Two tubular stays brace the camera mast of an off-road vehicle, and each end of each stay needs a fitting that joins tube to rod end. The tube is 22 mm outside and 18 inside. The rod end has an M8 stud whose tip is 42 mm from the ball's centre, with a 4 mm lock nut, 13 across flats; the fitting's outer face comes 26 mm from the ball's centre. A branch that catches the mast's head loads a stay with up to 2 kN, pulling or pushing. It lives outdoors, in vibration. With four per vehicle, we need 1,200 a year.

A plug turned from bar centres itself in the tube and gives the stud a full thread. S235 is enough and welds well to mild steel tube: 2 kN on the 126 mm² round the thread at the thin end is 16 MPa.

- **Spigot:** 17.6 mm across and 12 long, with a lead-in. It slides into the 18 mm bore and keeps the parts in line for welding.
- **Shoulder:** 22 mm, flush with the tube, so the weld runs round an even joint.
- **Outer part:** 20 mm long. The stud enters 42 - 26 = 16 mm, twice its diameter, so the loaded thread ends before the weld.
- **Nose:** tapers over the last 8 mm to 15 mm, the size of the lock nut's corners.

The M8 thread runs right through all 32 mm, so the stud can't bottom when the stay's length is set.

The part in FreeCAD (millimetres):

```python
"""Stay end. Welded into the tube at z = 0, tapped M8 right through."""

import FreeCAD as App
import Part
from FreeCAD import Vector

STAY_D = 22
STAY_T = 2
STAY_END_L = 20
STAY_END_SPIGOT = 12


def turned(*profile):
    """The half section (diameter, z) of a piece that is revolved about z."""
    points = [Vector(d / 2, 0, z) for d, z in profile]
    return Part.Face(Part.makePolygon(points + points[:1]))


SPIGOT = STAY_D - 2 * STAY_T - 0.4
STAY_END_PROFILE = [(15, STAY_END_L), (STAY_D, STAY_END_L - 8), (STAY_D, 0), (SPIGOT, 0), (SPIGOT, 1 - STAY_END_SPIGOT), (SPIGOT - 2, -STAY_END_SPIGOT)]

end = turned((8, STAY_END_L), *STAY_END_PROFILE, (8, -STAY_END_SPIGOT)).revolve(Vector(0, 0, 0), Vector(0, 0, 1), 360)

result = end
Part.show(result)
```
